A driverless pallet truck stands on a swivel castor at each front corner, and this piece carries the castor. It sits in the corner between a side plate and a bulkhead that meet at right angles; the side plate runs 210 mm forward of the bulkhead. Measured from that corner, the castor's swivel axis is 118 mm from the side plate and 130 mm ahead of the bulkhead. Its four M10 screws come from below, 105 mm apart across the truck and 80 mm along it. The castor carries 2.4 kN at rest and 4.8 kN when the truck leans on it alone, with the wheel trailing 30 mm in any direction. On the left, two 15 mm suspension lugs also stand on the piece. A drive unit turns about an axis 390 mm from the side plate and 135 mm ahead of the bulkhead, and needs 185 mm of radius. 400 a year are needed.

The castor must stay level under 4.8 kN, so the shelf is a flat plate welded along two edges, to the side plate and the bulkhead. It measures 195 x 210 mm and is laser-cut from S355.

With the wheel trailing inward, the lever from the side plate is 118 + 30 = 148 mm. If that weld took everything, the stress would be 4.8 kN x 148 mm / (210 x 20²/6 mm³) = 51 MPa. The bulkhead's weld lowers it further.

The 20 mm thickness also gives the M10 screws a full thread in the plate, so no nuts are needed above. The inner edge stays 195 mm from the drive unit's axis, 10 mm clear of its sweep. The free corner is rounded to 25 mm.

CAD program (FreeCAD, mm):

```python
"""Castor shelf, drawn for the right side. The corner between side plate and bulkhead is at x = 390, y = 430; +x points to the side plate, +y to the bulkhead, and z = 0 is the underside."""

import FreeCAD as App
import Part
from FreeCAD import Vector

SIDES = (1, -1)  # right, left
FOOT_FRONT = 440
SIDE_X = 390
SIDE_FRONT = 220
BULKHEAD_T = 10
BULKHEAD_Y = FOOT_FRONT - BULKHEAD_T
CASTOR_AT = (272, 300)
CASTOR_HOLES = (105, 80)
CASTOR_SHELF_X, CASTOR_SHELF_T = 195, 20


def corners_of(width, height):
    return [(x * width / 2, y * height / 2) for x in SIDES for y in SIDES]


def shifted(points, x, y):
    return [(x + u, y + v) for u, v in points]


def holes(d, points):
    return [Part.makeCylinder(d / 2, CASTOR_SHELF_T + 2, Vector(x, y, -1)) for x, y in points]


def make_castor_shelf():
    shelf = Part.makeBox(
        SIDE_X - CASTOR_SHELF_X,
        BULKHEAD_Y - SIDE_FRONT,
        CASTOR_SHELF_T,
        Vector(CASTOR_SHELF_X, SIDE_FRONT, 0),
    )
    corner = Vector(CASTOR_SHELF_X, SIDE_FRONT, CASTOR_SHELF_T / 2)
    shelf = shelf.makeFillet(25, [e for e in shelf.Edges if e.CenterOfMass.distanceToPoint(corner) < 0.01])
    return shelf.cut(holes(10, shifted(corners_of(*CASTOR_HOLES), *CASTOR_AT)))


result = make_castor_shelf()
Part.show(result)
```
